The wrist hangs at the end of a palletizing arm, 2.6 m from the shoulder, so every kilogram counts. It carries the flange drive and is held level by a rod. Datum: the flange axis at pivot height; x rearward, z up, s toward the rod.

The forearm's tip, 120 wide and 104 across, turns on a 50 mm pin at x = 255. The forearm swings from 15° below level behind the pivot to 27° past upright.

The rod's pivot is at x = -136, z = 248, on two taper roller bearings of 72 outside. The boss that holds them may reach s = 122. The rod pulls with up to 8.5 kN.

The reducer seats at z = -62: 176 pilot, 12 M8 screws on 202, and a 10 mm dowel on the same circle at x = -101. Its motor, 130 square with a 110 pilot, seats at z = -14. The payload is 180 kg. Two M16 × 1.5 bulkhead fittings for air and signals also need a place. Dusty hall; 200 wanted yearly.

Weight at this place loads every joint behind it, so I choose A356 aluminium. The shape has a fork, a tall horn and a grease room, which no simple two-part mould releases. It is sand cast upside down in a package of cores and milled on four sides.

The fork's bosses run from 64 to 134 on each side, which leaves 4 beside the forearm's tip and makes the pin's bores 70 long on the rod side and 62 on the other. The fork's root lies 87 from the pivot, 35 clear of the tip.

The rod's boss has to stand 248 above the pivot without touching the motor. A curved wall, 18 thick at the foot and 32 at the top, rises in front of the motor to carry it. A 30 thick strut on the rod side runs from that boss to the fork, so the 8.5 kN goes to the pivot and does not just bend the wall.

The reducer's and motor's seats are 48 apart, with the grease room between them. The two fittings screw into the floor behind the motor.

CAD program (CadQuery, mm):

```python
"""Wrist. The origin is on the flange axis at pivot height, x rearward and z up; the rod's side is -y, so s = -y."""

import math
import cadquery as cq

FRONT_CORNER = (-391, 248)
WRIST_REACH = 255
DRAFT, STOCK = 2, 3  # degrees; machining stock on castings
CUP_FIT = 0.03
PITCH = {3: 0.5, 4: 0.7, 5: 0.8, 6: 1, 8: 1.25, 10: 1.5, 12: 1.75, 16: 2}
TAP_DRILL = {3: 2.5, 4: 3.3, 5: 4.2, 6: 5, 8: 6.8, 10: 8.5, 12: 10.2, 16: 14}
DOWEL = (10, 30)
CENTRE = [(0, 0)]


def polar(radius, angle, about=(0, 0)):
    return (about[0] + radius * math.cos(math.radians(angle)), about[1] + radius * math.sin(math.radians(angle)))


def circle_of(count, radius, first=0, about=(0, 0)):
    return [polar(radius, first + 360 * k / count, about) for k in range(count)]


def corners_of(x, y, about=(0, 0)):
    return [(about[0] + i * x, about[1] + j * y) for i, j in ((1, 1), (-1, 1), (-1, -1), (1, -1))]


def plus(a, b):
    return (a[0] + b[0], a[1] + b[1])


# J4's motor: an AC servo with brake and encoder
MOTOR_SPIGOT, MOTOR_SCREW = 110, 8
MOTOR_HOLES = circle_of(4, 145 / 2, 45)

# J4's cycloidal reducer
J4_PILOT, J4_HUB = 176, 35  # hub: the input gear's, where its seal runs
J4_SEAL = (35, 52, 7)
J4_MOTOR_FACE = 48
J4_CASE_HOLES, J4_CASE_DOWEL = circle_of(12, 101, 15), [polar(101, 180)]

# Two taper roller bearings, back to back on the shoulders of a boss, between a seal cover and a cap.
# Their inner rings slide on the pin, so that its lock nut sets the preload.
SMALL_BOSS_R, SMALL_BOSS = 55, 80  # radius, length
SMALL_BEARING = (35, 72, 18.25, 17, 15)  # bore, outside, width, inner ring's width, outer ring's width; 30207
SMALL_SEAT = 26  # depth
SMALL_HOLES = circle_of(6, 45)
SMALL_BORE = SMALL_BEARING[1] - CUP_FIT
SMALL_SHOULDER = SMALL_BEARING[1] - 10

WRIST_SEAL = (50, 72, 8)
EYE_WIDTH = 42
EYE_GAP = 12
CORNER_S = 188
FRONT_ROD_S = CORNER_S - EYE_GAP - EYE_WIDTH / 2
HORN_S = FRONT_ROD_S - EYE_WIDTH / 2 - EYE_GAP
WRIST_HALF, WRIST_NOSE, WRIST_Z = 131, -21, (-47, 3)
WRIST_BOSS, FORK_ROOT = (64, 134), 168
J4_SEAT, J4_RING_R = -62, 117
HORN = (WRIST_REACH + FRONT_CORNER[0], FRONT_CORNER[1])
HORN_ROWS = [(-8, (-56, -125), (-145, -39), (-128, 74), 18), (52, (-58, -123), (-140, -49), (-140, 42), 18), (112, (-60, -121), (-136, -61), (-149, 6), 19),
             (172, (-66, -119), (-137, -80), (-157, -34), 23), (226, (-96, -116), (-148, -96), (-165, -56), 32)]  # z, three points of the outside, wall
WRIST_WINDOW, STRUT_LEAN = [(-62, 186, 12), (232, 1, 9)], 2.3

UP = cq.Location(cq.Plane((0, 0, 0), (1, 0, 0), (0, 0, 1)))
DOWN = cq.Location(cq.Plane((0, 0, 0), (1, 0, 0), (0, 0, -1)))
LEFT = cq.Location(cq.Plane((0, 0, 0), (1, 0, 0), (0, -1, 0)))
RIGHT = cq.Location(cq.Plane((0, 0, 0), (1, 0, 0), (0, 1, 0)))


def flipped(points):
    """The same places, seen from the other side."""
    return [(x, -y) for x, y in points]


def spun(points, at):
    """Solids of revolution about z, from (radius, z) corners, one at each place."""
    tool = cq.Workplane("XZ").polyline(points).close().revolve(360, (0, 0, 0), (0, 1, 0)).val()
    return [tool.moved(cq.Location((x, y, 0))) for x, y in at]


def seat(d, floor, top, at=CENTRE, lead=0):
    """A round face, recess or bore from top down to floor. lead: lead-in chamfer; a seat that has one is a fit."""
    r, above = d / 2, top + 0.5
    mouth = [(r, top - lead), (r + lead + 0.5, above)] if lead else [(r, above)]
    return spun([(0, floor), (r, floor), *mouth, (0, above)], at)


def flat(size, floor, top):
    """A rectangle with the cutter's round corners, faced from top down to floor."""
    return cq.Workplane(origin=(0, 0, floor)).rect(*size).extrude(top + 1 - floor).edges("|Z").fillet(10).vals()


def holes(d, top, depth, at, tap=0, thread=0, ream=False, point=140):
    """Drilled to full diameter for depth; tap is the thread and thread its length."""
    r, above = d / 2, top + 0.5
    bottom, wall = top - depth, [(r, above)]
    if tap:
        wall = [(r, top - thread), (tap / 2, top - thread), (tap / 2, above)]
    if ream:  # the reamer stops short of the drill's point
        wall, r = [(r - 0.15, bottom + 0.5), (r, bottom + 0.5), (r, above)], r - 0.15
    return spun([(0, bottom - r / math.tan(math.radians(point / 2))), (r, bottom), *wall, (0, above)], at)


def tapped(m, top, thread, at, pitch=0):
    return holes(m - pitch if pitch else TAP_DRILL[m], top, thread + 2 * (pitch or PITCH[m]), at, m, thread)


def doweled(top, depth, at, d=DOWEL[0]):
    return holes(d, top, depth, at, ream=True)


def outline(*corners):
    """A face through (x, y) or (x, y, radius) corners."""
    face = cq.Face.makeFromWires(cq.Wire.makePolygon([cq.Vector(c[0], c[1], 0) for c in corners], close=True))
    for x, y, radius in (c for c in corners if len(c) > 2):
        corner = min(face.Vertices(), key=lambda v: (v.Center() - cq.Vector(x, y, 0)).Length)
        face = face.fillet2D(radius, [corner])
    return face


def oblong(length, width, radius, at=(0, 0)):
    return outline(*[(*c, radius) for c in corners_of(length / 2, width / 2, at)])


def drafted(face, z0, z1):
    """The face at z0, drawn to z1 with draft."""
    body = cq.Workplane(obj=face).extrude(abs(z1 - z0), taper=DRAFT)
    if z1 < z0:
        body = body.mirror("XY")
    return body.translate((0, 0, z0))


def slab(face, z0, z1):
    """Drafted both ways from the parting."""
    parting = (z0 + z1) / 2
    return drafted(face, parting, z0).union(drafted(face, parting, z1))


def revolved(*corners, at=(0, 0), side=UP):
    """A body about a side's z through (radius, z) or (radius, z, corner radius)."""
    body = cq.Workplane(obj=outline(*corners)).revolve(360, (0, 0, 0), (0, 1, 0)).rotate((0, 0, 0), (1, 0, 0), 90)
    return body.val().moved(side * cq.Location((*at, 0)))


def boss(r, z0, z1, parting, at, edge, side):
    """A round boss with rounded rims, drafted away from the parting."""
    wide = min(max(parting, z0), z1)
    radius = lambda z: r - abs(z - wide) * math.tan(math.radians(DRAFT - 0.5))
    return revolved((0, z0), (radius(z0), z0, edge), (r, wide), (radius(z1), z1, edge), (0, z1), at=at, side=side)


def motor_seat(z, seal):
    """Spigot bore, seal seat and screw holes behind a motor's face at z."""
    return [*seat(seal[0] + 6, z - 40, z),  # way for the input gear
            *seat(MOTOR_SPIGOT, z - 6, z, lead=1),  # motor pilot
            *seat(seal[1], z - 10 - seal[2], z - 6, lead=1),  # seal seat
            *tapped(MOTOR_SCREW, z, 1.5 * MOTOR_SCREW + 2, MOTOR_HOLES)]


def grease_ports(z, at):
    return [*tapped(10, z, 12, at, 1), *holes(5, z - 12, 26, at)]


def pivot_screws(face, at, m=6):
    return tapped(m, face, 2.5 * m, [plus(centre, spot) for centre in at for spot in SMALL_HOLES])


def pivot_end(face, at):
    """One face of a pivot's boss, with its bearing's seat and the screw circle of its cover or cap."""
    return [*seat(2 * SMALL_BOSS_R + 2, face, face + STOCK, at),
            *seat(SMALL_BORE, face - SMALL_SEAT, face, at, lead=1),  # bearing seat
            *pivot_screws(face, at)]


PIVOT_AT = (WRIST_REACH, 0)
J4_FACE, J4_PAD = J4_SEAT + J4_MOTOR_FACE, 126


def crescent(z, near, middle, far, wall):
    """A level section of the curved wall that carries the horn."""
    outer = [cq.Vector(*point, z) for point in (near, middle, far)]
    arc = cq.Edge.makeThreePointArc(*outer)
    centre = arc.arcCenter()
    inner = [point + (centre - point).normalized() * wall for point in outer]
    return cq.Wire.assembleEdges([arc, cq.Edge.makeLine(outer[2], inner[2]), cq.Edge.makeThreePointArc(*inner[::-1]),
                                  cq.Edge.makeLine(inner[0], outer[0])])


STRUT = 30
WRIST_POCKET = [(WRIST_NOSE - WRIST_HALF + 20, -108, 106), (FORK_ROOT - 18, -108, 16), (FORK_ROOT - 18, 108, 16), (WRIST_NOSE - WRIST_HALF + 20, 108, 106)]
EAR_PARTING = WRIST_BOSS[0] + 42


def wrist_skin():
    z0, z1 = WRIST_Z
    nose, inner = WRIST_NOSE - WRIST_HALF, WRIST_BOSS[0] + 22
    plan = outline((nose, -WRIST_HALF, WRIST_HALF - 1), (WRIST_REACH, -WRIST_HALF), (WRIST_REACH, -inner), (FORK_ROOT, -inner, 24), (FORK_ROOT, inner, 24),
                   (WRIST_REACH, inner), (WRIST_REACH, WRIST_HALF), (nose, WRIST_HALF, WRIST_HALF - 1))
    strut = slab(outline(plus(HORN, (4, -24)), (-92, 160), (-62, 130), *WRIST_WINDOW, (170, 1), (170, -14), (WRIST_REACH, -14), plus(PIVOT_AT, (0, 38)),
                         plus(HORN, (30, 20))), -STRUT, 0)
    strut = strut.edges("<Z or >Z").fillet(5).rotate((0, 0, 0), (1, 0, 0), 90 - STRUT_LEAN).translate((0, 3 - WRIST_HALF, 0))
    pocket = drafted(outline(*WRIST_POCKET), z1 + 1, J4_FACE - 4).edges("<Z").fillet(4)
    return (
        drafted(plan, z1, z0)
        .edges("<Z").filter(lambda e: abs(e.Center().y) > inner + 30 or e.Center().x < 0).fillet(6)
        .union(strut)
        .cut(pocket)
        .union(drafted(oblong(J4_PAD, J4_PAD, 8), J4_FACE - 6, J4_FACE + STOCK))
        .union(cq.Workplane(obj=cq.Solid.makeLoft([crescent(*row) for row in HORN_ROWS])))
        .union(cq.Workplane(obj=cq.Solid.makeCone(J4_RING_R, J4_RING_R + 1, z0 + 2 - J4_SEAT + STOCK, cq.Vector(0, 0, J4_SEAT - STOCK))))
        .union(cq.Workplane(obj=boss(SMALL_BOSS_R, HORN_S - SMALL_BOSS - STOCK, HORN_S + STOCK, HORN_S - 30, HORN, 2, LEFT)))
        .union(cq.Workplane(obj=boss(SMALL_BOSS_R, WRIST_BOSS[0], WRIST_BOSS[1] + STOCK, EAR_PARTING, PIVOT_AT, 3, LEFT)))
        .union(cq.Workplane(obj=boss(SMALL_BOSS_R, WRIST_BOSS[0], WRIST_BOSS[1] + STOCK, EAR_PARTING, PIVOT_AT, 3, RIGHT)))
        .cut(drafted(oblong(26, 60, 12, (FORK_ROOT - 34, -36)), z0 - 1, z1))  # the gripper's hose passes here
    )


def wrist_casting():
    """The skin less J4's grease room, and the bores of the horn and of the two ears."""
    cored = WRIST_SEAL[0] - 2 * STOCK
    grease_room = revolved((0, J4_SEAT - 5), (J4_PILOT / 2 - STOCK, J4_SEAT - 5), (J4_PILOT / 2 - STOCK - 1, J4_FACE - 24, 5), (J4_HUB / 2, J4_FACE - 24),
                           (J4_HUB / 2, WRIST_Z[1]), (0, WRIST_Z[1]))
    horn_bore = cq.Workplane("XZ").workplane(offset=HORN_S - SMALL_BOSS - 5).center(*HORN).circle(SMALL_SHOULDER / 2).extrude(SMALL_BOSS + 10)
    ear_bores = cq.Workplane("XZ").center(*PIVOT_AT).circle(cored / 2).extrude(WRIST_BOSS[1] + 5, both=True)
    return wrist_skin().cut(cq.Workplane(obj=grease_room)).cut(horn_bore).cut(ear_bores)


WRIST_INLET, WRIST_AIR, WRIST_SOCKET, CLIP_SCREW = (76, 0), (132, 48), (132, 14), (108, 120)
EAR_CUTS = [*seat(2 * SMALL_BOSS_R + 2, WRIST_BOSS[1], WRIST_BOSS[1] + STOCK, [PIVOT_AT]),
            *seat(WRIST_SEAL[0], WRIST_BOSS[0] - 1, WRIST_BOSS[1], [PIVOT_AT], lead=1),  # bore for the pin
            *pivot_screws(WRIST_BOSS[1], [PIVOT_AT])]
WRIST_SIDES = [
    # underside
    (DOWN, [*seat(2 * J4_RING_R + 4, -J4_SEAT, STOCK - J4_SEAT),  # seat of the J4 reducer
            *seat(J4_PILOT, -J4_SEAT - 14, -J4_SEAT, lead=1),  # pilot bore
            *tapped(8, -J4_SEAT, 22, J4_CASE_HOLES), *doweled(-J4_SEAT, 17, J4_CASE_DOWEL)]),
    # top
    (UP, [*flat((J4_PAD + 6, J4_PAD + 6), J4_FACE, J4_FACE + STOCK),  # J4 motor pad
          *motor_seat(J4_FACE, J4_SEAL),
          *grease_ports(J4_FACE - 4, [WRIST_INLET]), *tapped(6, WRIST_Z[1], 14, [CLIP_SCREW]),
          *tapped(16, J4_FACE - 4, 32, [WRIST_AIR, WRIST_SOCKET], 1.5)]),
    # far side
    (RIGHT, [*pivot_end(SMALL_BOSS - HORN_S, flipped([HORN])), *EAR_CUTS,
             *seat(SMALL_BORE, WRIST_BOSS[1] - 8, WRIST_BOSS[1], [PIVOT_AT], lead=1)]),  # recess for the nut and cap
    # rod side
    (LEFT, [*pivot_end(HORN_S, [HORN]), *EAR_CUTS])]

piece = wrist_casting()
for side, tools in WRIST_SIDES:
    piece = piece.cut(cq.Workplane().newObject([tool.moved(side) for tool in tools]))

result = piece
```
